- Houses the spring-loaded stem of a butane valve, and sets the flame by turning in its thread.
- All on one axis, z from the handle's base.
- Tank head: well tapped M6 x 0.5 from z 41.3 to its top at z 56. 50° of turn must move the valve 0.07 mm.
- Seat, pressed in from below: spigot ø4.425, shoulder at z 42.
- Spring: outer ø4.2, its upper end at z 55.8, 7.5 to 9.5 N.
- Stem: ø3 up to z 54.2, then ø2.5 out through the top; it lifts 1.2 mm. Its 1.6 x 0.6 O-ring is centred on z 57.6 when shut and is pushed in from below.
- Setting lever: ring with a ø5.1 bore, pressed on from above, z 56.3 to 60.2; torque up to 60 N·mm.
- 12 bar acts on a ø4.6 seal below: 20 N upward.
- 2,000,000 a year, in butane.

A fine thread, a press fit and an O-ring bore on one axis make this a turned part. Free-cutting brass suits automatics and holds those fits.

The 0.5 mm pitch gives 0.5 x 50/360 = 0.07 mm, as asked. The thread runs from z 42 to 56.3. Inside, a ø4.4 bore takes the spring with 0.1 mm per side and grips the seat's spigot by 0.025 mm. About 0.5 mm of wall remains under the thread; 20 N on some 7.7 mm² is under 3 MPa.

At z 55.8 the bore closes to a ø2.6 guide and so forms the spring's seat. The O-ring is 2.8 mm across, so the guide opens to ø3 with a 30° lead-in that squeezes the ring without cutting it. The guide reaches z 60.2, and the ring stays inside through the whole lift.

The ø5.2 head is knurled to grip the lever's ring, and the end of the thread is the ring's shoulder.

CAD program (CadQuery, mm):

```python
"""Valve body."""

from math import radians, tan
import cadquery as cq

HEAD_TOP = 56
THREAD_D = 6
THREAD_Z = (42, HEAD_TOP + 0.3)
BODY_Z = (THREAD_Z[0], 60.2)
KNURL_D = 5.2
BORE_D = 4.4
BORE_TOP = 55.8
GUIDE_D = 2.6
GUIDE_MOUTH = 3
GUIDE_LEAD = 30


def turned(points):
    """A solid of revolution about z, from its (radius, z) corners."""
    return cq.Workplane("XZ").polyline(points).close().revolve(360, (0, 0, 0), (0, 1, 0))


(foot, top), r, crest = BODY_Z, KNURL_D / 2, THREAD_D / 2
cone = (GUIDE_MOUTH - GUIDE_D) / 2 / tan(radians(GUIDE_LEAD))

result = turned([
    (BORE_D / 2, foot),
    (crest - 0.35, foot),
    (crest, foot + 0.35),
    (crest, THREAD_Z[1]),
    (r, THREAD_Z[1]),
    (r, top),
    (GUIDE_D / 2, top),
    (GUIDE_D / 2, BORE_TOP + cone),
    (GUIDE_MOUTH / 2, BORE_TOP),
    (BORE_D / 2, BORE_TOP),
])
```
